A spray drone carries 16 L of pesticide or liquid fertiliser, but at most 16 kg, between its legs. Design the bare tank. The datum is the ground under the aircraft's centre; +y is forward.

- Hung by four upright M6 bolts at x ±157, y ±70, against bosses whose lower faces are at z 234.8.
- Legs: 20 mm tubes from x ±277, y ±70, z 17, leaning inward 21°.
- On top: a battery of 4.8 kg on a plate 198 mm wide that slides in from the tail, its front edge at y 126; M4 fixings for it at x 0, y −112 and 119.
- Filler neck: needs a 104 mm hole at the nose, tilted 18° forward. Outlet neck: a 30 mm hole at the lowest point.
- Pump, 0.39 kg, underneath: four M4 fixings on 72 × 44 mm.
- Options: four M4 fixings on 76 × 46 mm in the tail for a radar, and 22 spare ones on top and underneath for radars and other pumps.
- Room: x ±200, y −240 to 350, z 100 to 310.
- It must drain to the outlet.
- 4,000 a year.

HDPE withstands farm chemicals, and blow moulding makes a closed hollow body of this size in one shot. The mould parts at the belt, z 232. Walls are 3 mm, and the volume comes to about 16.6 L, to be checked by filling.

The hanging ears lie on the parting, where the mould presses both skins into one solid 5.6 mm flange. Liquid, battery and pump put (16 + 4.8 + 0.39) × 9.81 / 4 = 52 N on an ear on average, and more on the front pair, as the liquid lies forward. Recesses above and below the ears make way for brackets and legs. At the belt's full width the ears' outer edges would overlap the tubes by 0.04 mm, so each ear is trimmed back to x ±180 over 30 mm, centred on its bolt, which leaves a gap of 2.5 mm.

The bottom rises aft at 20° and sideways at 33° from a flat sump with the outlet in it. A recessed deck takes the battery plate and is open at the tail.

Threaded inserts that stand along the mould's pull sit in blind pockets, so they can't leak. The pump's fixings lean 20° from the pull and those in the tail lie across it, so there the wall has eight 14 mm holes for welded-in bosses. The neck openings are cut after moulding.

The part in build123d (millimetres):

```python
"""Tank."""

import math
from functools import cache
from build123d import *

LEG_Y = 70
TANK_WALL, TANK_BELT, TANK_TOP, TANK_DECK, TANK_SUMP = 3, 232, 302, 274, 120
TANK_PLAN = [(95, -211), (184, -122), (184, 158), (62, 272)]
TANK_LEAN = [1.5, 15, 26, 22, 20]  # of the tail, rear corner, side, front corner and nose above the belt
KEEL_HALF, SUMP_FROM, SUMP_TO, KEEL_SLOPE, FLANK_SLOPE, KEEL_RECESS = 78, 0, 105, 20, 33, 4
EAR_X = 157
EAR_T = 5.6
EAR_END = 180  # where an ear is trimmed back beside its leg
FILLER_Y, FILLER_Z, FILLER_TILT, FILLER_D, BROW_Y = 240, 278, 18, 110, 152
OUTLET_Y, OUTLET_D = 55, 36
PLATE_HALF = 99
PLATE_TO = 126
PLATE_PIN_Y = -112
PLATE_SCREW_Y = 119
INSERT_D = 8.5
INSERT_L = 8
BOSS_D = 14
PUMP_AT = -125
PUMP_HOLES = [(x, y) for x in (-36, 36) for y in (-64, -20)]
ALONG_Y = Plane.XZ  # local x, y, z are x, z, -y
DOWN = Rot(180, 0, 0)


def sin(degrees):
    return math.sin(math.radians(degrees))


def cos(degrees):
    return math.cos(math.radians(degrees))


def tan(degrees):
    return math.tan(math.radians(degrees))


def oblong(x0, x1, y0, y1, corner=0):
    return [(x0, y0, corner), (x1, y0, corner), (x1, y1, corner), (x0, y1, corner)]


def both_ways(points):
    """An outline from its half at +y."""
    return [*points, *[(p[0], -p[1], *p[2:]) for p in reversed(points)]]


def inset(points, by):
    """An anticlockwise outline with every side moved inward."""
    moved = []
    for before, here, after in zip(points[-1:] + points[:-1], points, points[1:] + points[:1]):
        a, b = (Vector(p[1] - q[1], q[0] - p[0]).normalized() for p, q in ((before, here), (here, after)))
        shift = (a + b) * (by / (1 + a.dot(b)))
        moved.append((here[0] + shift.X, here[1] + shift.Y, *here[2:]))
    return moved


def outline(points):
    """A sketch through corners (x, y) or (x, y, radius)."""
    with BuildSketch() as sketch:
        turn = sum(p[0] * q[1] - q[0] * p[1] for p, q in zip(points, points[1:] + points[:1]))
        Polygon(*[p[:2] for p in (points if turn > 0 else points[::-1])], align=None)
        for p in points:
            if len(p) > 2 and p[2]:
                fillet(sketch.vertices().sort_by_distance((p[0], p[1], 0))[0], p[2])
    return sketch.sketch


def prism(shape, z0, z1, taper=0, plane=Plane.XY, mode=Mode.ADD):
    """Extrudes an outline or sketch from z0 to z1; its sides lean in by taper on the way."""
    face = (outline(shape) if isinstance(shape, list) else shape).face()
    solid = Solid.extrude(Pos(0, 0, z0) * face, (0, 0, z1 - z0))
    if taper:
        sides = [f for f in solid.faces() if abs(f.normal_at().Z) < 0.5]
        solid = solid.draft(sides, Plane((0, 0, z0), z_dir=(0, 0, z1 - z0)), taper)
    return feature(plane.location * solid, mode)


def turned(profile, plane=Plane.XY, mode=Mode.ADD, at=((0, 0),), arc=360):
    """Revolves a profile of (r, z) about the plane's z at each place."""
    solid = Solid.revolve(Plane.XZ * outline(profile).face(), arc, Axis.Z)
    copies = [plane.location * Pos(*place) * solid for place in at]
    return feature(copies if len(copies) > 1 else copies[0], mode)


def post(d, z0, z1, at=((0, 0),), taper=0, plane=Plane.XY, mode=Mode.ADD):
    """Round bosses, d across at z0."""
    return turned([(0, z0), (d / 2, z0), (d / 2 - abs(z1 - z0) * tan(taper), z1), (0, z1)], plane, mode, at)


def bore(d, z0, z1, at=((0, 0),), taper=0, plane=Plane.XY):
    post(d, z0, z1, at, taper, plane, Mode.SUBTRACT)


def pocket(shape, z0, z1, taper=0, plane=Plane.XY):
    prism(shape, z0, z1, taper, plane, Mode.SUBTRACT)


def feature(solids, mode=Mode.ADD):
    if mode != Mode.PRIVATE:
        add(solids, mode=mode)
    return solids


KEEL = Pos(0, SUMP_FROM, TANK_SUMP) * Rot(-KEEL_SLOPE, 0, 0)
PUMP_FRAME = KEEL * Pos(0, PUMP_AT, 0)
EARS = [(side * EAR_X, end * LEG_Y) for side in (1, -1) for end in (-1, 1)]
FILLER = Pos(0, FILLER_Y, FILLER_Z) * Rot(-FILLER_TILT, 0, 0)
OUTLET = Pos(0, OUTLET_Y, TANK_SUMP) * DOWN


def sunk(x, y, z, slope, way):
    """An upright insert's place in a sloping face, its whole head under the surface."""
    return Pos(x, y, z - way * (INSERT_D / 2 + 0.25) * tan(slope)) * (Location() if way > 0 else DOWN)


TANK_INSERTS = [Pos(0, PLATE_PIN_Y, TANK_DECK), Pos(0, PLATE_SCREW_Y, TANK_DECK), *[Pos(x, y, TANK_TOP) for x in (-130, 130) for y in (-36, 120)],
                *[sunk(x, BROW_Y + 16, TANK_TOP - 16 * tan(FILLER_TILT), FILLER_TILT, 1) for x in (-55, 55)],
                *[sunk(x, y, TANK_SUMP - y * tan(KEEL_SLOPE), KEEL_SLOPE, -1) for x in (-40, 40) for y in (-102, -60)],
                *[sunk(x, -20, TANK_SUMP + 20 * tan(KEEL_SLOPE) + KEEL_RECESS / cos(KEEL_SLOPE), KEEL_SLOPE, -1) for x in (-17, 17)], *[sunk(x, 16, TANK_SUMP, 0, -1) for x in (-17, 17)],
                *[sunk(x, y, TANK_SUMP + (abs(x) - KEEL_HALF) * tan(FLANK_SLOPE), FLANK_SLOPE, -1) for x in (-160, -115, 115, 160) for y in (-22, 22)]]
TANK_BOSSES = [*[PUMP_FRAME * Pos(x, y) * DOWN for x, y in PUMP_HOLES],
               *[Pos(0, TANK_PLAN[0][1], TANK_BELT) * Rot(90 - math.copysign(TANK_LEAN[0], z), 0, 0) * Pos(x, z) for x in (-38, 38) for z in (-18, 28)]]


def rounded(solid, radius):
    return solid.fillet(radius, solid.edges())


def tank_hull(wall):
    """The faceted hull, cut from a block plane by plane."""
    corners = [(-TANK_PLAN[0][0], TANK_PLAN[0][1]), *TANK_PLAN, (-TANK_PLAN[-1][0], TANK_PLAN[-1][1])]
    facets = [((0, 0, TANK_TOP), (0, 0, 1)), ((0, BROW_Y, TANK_TOP), (0, sin(FILLER_TILT), cos(FILLER_TILT))), ((0, 0, TANK_SUMP), (0, 0, -1)),
              ((0, SUMP_FROM, TANK_SUMP), (0, -sin(KEEL_SLOPE), -cos(KEEL_SLOPE))), ((0, SUMP_TO, TANK_SUMP), (0, sin(28), -cos(28))),
              ((KEEL_HALF, 0, TANK_SUMP), (sin(FLANK_SLOPE), 0, -cos(FLANK_SLOPE)))]
    for a, b, lean in zip(corners, corners[1:], TANK_LEAN):
        out = Vector(b[1] - a[1], a[0] - b[0]).normalized()
        facets += [((*a, TANK_BELT), (out.X * cos(angle), out.Y * cos(angle), sin(angle))) for angle in (lean, -min(lean, 6))]
    with BuildPart() as hull:
        Box(900, 900, 900)
        for (x, y, z), (nx, ny, nz) in facets:
            for side in (1, -1) if abs(nx) > 0.01 else (1,):
                split(bisect_by=Plane((side * x, y, z), z_dir=(side * nx, ny, nz)).offset(-wall), keep=Keep.BOTTOM)
        fillet(hull.edges(), 9 - wall)
    return hull.part


def tank_dent(shape, floor, to, taper, radius, wall, plane=Plane.XY):
    """A rounded recess with its floor at one level, larger by the wall for the room inside."""
    way = math.copysign(1, to - floor)
    return rounded(prism(inset(shape, -wall * tan(45 - taper / 2)), floor - way * wall, to, -taper, plane, Mode.PRIVATE), radius + wall)


@cache
def tank_form(wall=0):
    """The tank's outside or, with a wall, its room; the openings are still shut."""
    with BuildPart() as form:
        add(tank_hull(wall))
        dents = [tank_dent(oblong(-PLATE_HALF - 6, PLATE_HALF + 6, -300, PLATE_TO + 12), TANK_DECK, 330, 20, 5, wall),  # battery bay
                 tank_dent(oblong(-20, 20, -300, -50), 9, -30, 25, 4, wall, Plane(KEEL)),  # keel groove
                 tank_dent(oblong(-30, 30, -34, -10), KEEL_RECESS, -30, 35, 3, wall, Plane(KEEL))]
        sided = [tank_dent(oblong(80, 260, -300, -133), TANK_DECK + 2, 330, 50, 5, wall),  # the rails' rear slope
                 tank_dent(oblong(80, 220, -16, 20), TANK_TOP - 12, 330, 20, 4, wall),  # notch across each rail
                 tank_dent(oblong(38, 50, -180, 90), TANK_DECK - 4, 300, 25, 3, wall),  # deck beads
                 tank_dent([(150, -205), (190, -166), (160, -135), (120, -174)], TANK_BELT + 7, 330, 4, 3, wall)]  # corner panel
        for _, y in EARS[:2]:
            for way in (1, -1):
                sided.append(tank_dent(oblong(EAR_X - 15, 240, y - 19, y + 19), TANK_BELT + way * EAR_T / 2, TANK_BELT + way * 100, 4, 3, wall))
        for dent in dents + [[dent, dent.mirror(Plane.YZ)] for dent in sided]:
            add(dent, mode=Mode.SUBTRACT)
            if not wall:
                fillet(form.edges(Select.NEW), 2)
        step = tank_dent([(84, 150), (160, 150), (160, 320), (68, 320), (68, 254), (84, 238)], -TANK_PLAN[0][1] - 5, 230, 40, 3, wall, ALONG_Y)  # leaves the tail's raised panel
        add([step, step.mirror(Plane.YZ)], mode=Mode.SUBTRACT)
        weld = both_ways([(EAR_X + 26, 22.4, 0), (EAR_X + 21.4, 19.1, 0), (EAR_X - 15.3, 19.1, 4)])  # the two skins join at each ear
        for x, y in EARS if wall else ():
            pocket([(math.copysign(u, x), y + v, corner) for u, v, corner in weld], TANK_BELT - 3, TANK_BELT + 3)
        drum = turned([(0, TANK_BELT - 6 + wall), (77 - wall, TANK_BELT - 6 + wall), (74 - wall, TANK_TOP + 10), (0, TANK_TOP + 10)], Plane((0, FILLER_Y, 0), (0, -1, 0), (0, 0, 1)), Mode.PRIVATE)
        drum = drum.split(Plane(FILLER).offset(-wall), Keep.BOTTOM)
        add(drum.fillet(6 - wall, drum.edges().filter_by(GeomType.LINE, reverse=True)))
        fillet(form.edges(Select.NEW), 2 + wall)
        skin = turned([(0, -INSERT_L - wall), (INSERT_D / 2 - 0.03 + wall, -INSERT_L - wall, 3 + wall), (INSERT_D / 2 - 0.03 + wall, 7), (0, 7)], mode=Mode.PRIVATE)
        add([place * skin for place in TANK_INSERTS], mode=Mode.SUBTRACT)
    return form.part


def neck_hole(d):
    return d - 6


with BuildPart() as tank:
    add(tank_form())
    add(tank_form(TANK_WALL), mode=Mode.SUBTRACT)
    bore(6.6, TANK_BELT - 5, TANK_BELT + 5, EARS)
    for x, y in EARS:  # room for the legs
        pocket(oblong(math.copysign(EAR_END, x), math.copysign(200, x), y - 15, y + 15, 3), TANK_BELT - 5, TANK_BELT + 5)
    openings = [(neck_hole(FILLER_D), FILLER), (neck_hole(OUTLET_D), OUTLET), *[(BOSS_D, place) for place in TANK_BOSSES]]
    add([post(d, 1, -TANK_WALL - 1, plane=Plane(place), mode=Mode.PRIVATE) for d, place in openings], mode=Mode.SUBTRACT)

result = tank.part
```
